We need a loose pad for one corner of a rotary test table's bed. While the machine stands idle, a spare balance weight of 245 × 190 × 50 mm, about 18 kg, is parked there. The bed's top is a painted, unmachined casting, and that corner has six open M30 threads, of which the four nearest the bed's end lie on a 253 × 193 mm pattern. The pad should lie over those four, so that dirt stays out of them, and give the weight a flat place.

The free strip between a pedestal's foot and the bed's edge is 305 mm wide; lengthwise there is at least 600 mm. Pad and weight come off before every run, so nothing is screwed down. Indoor laboratory, four pads a year.

The pad has to bridge holes and lie still under 18 kg; strength hardly matters. A flat plate of mild steel S235 does that. At four a year it is laser-cut and painted, with no tooling and no machining.

To cover four M30 threads at 253 × 193 mm it must be at least 283 × 223 mm. I make it 420 × 280 mm. That covers the threads with a margin, holds the 245 × 190 mm weight with room to set it down off-centre, and leaves 25 mm of the 305 mm strip free.

The corners have a 25 mm radius, so that they don't dig into the bed's paint when the pad is put down on one of them. The plate is 10 mm thick and weighs 420 × 280 × 10 × 7.85 × 10⁻⁶ = 9 kg. It has no holes, since nothing fastens to it.

The thickness is set by the handling, since the pad comes off before every run. At 25 mm it would weigh 420 × 280 × 25 × 7.85 × 10⁻⁶ = 23 kg, and that much without a grip, lifted from a bed below knee height, can strain a back or crush fingers. A thickness of 10 mm still bridges 30 mm holes with ease, and one person can slide the 9 kg out over the bed's edge and grip the pad there.

The model, in FreeCAD:

```python
"""Transport pad."""

import FreeCAD as App
import Part
from FreeCAD import Vector

PAD = (420, 280, 10)  # thin enough to be lifted off by hand

size = PAD
radius = 25

pad = Part.makeBox(size[0], size[1], size[2], Vector(-size[0] / 2, -size[1] / 2, 0))
corners = [
    e for e in pad.Edges
    if e.BoundBox.ZLength > size[2] / 2
]
result = pad.makeFillet(radius, corners)

Part.show(result)
```
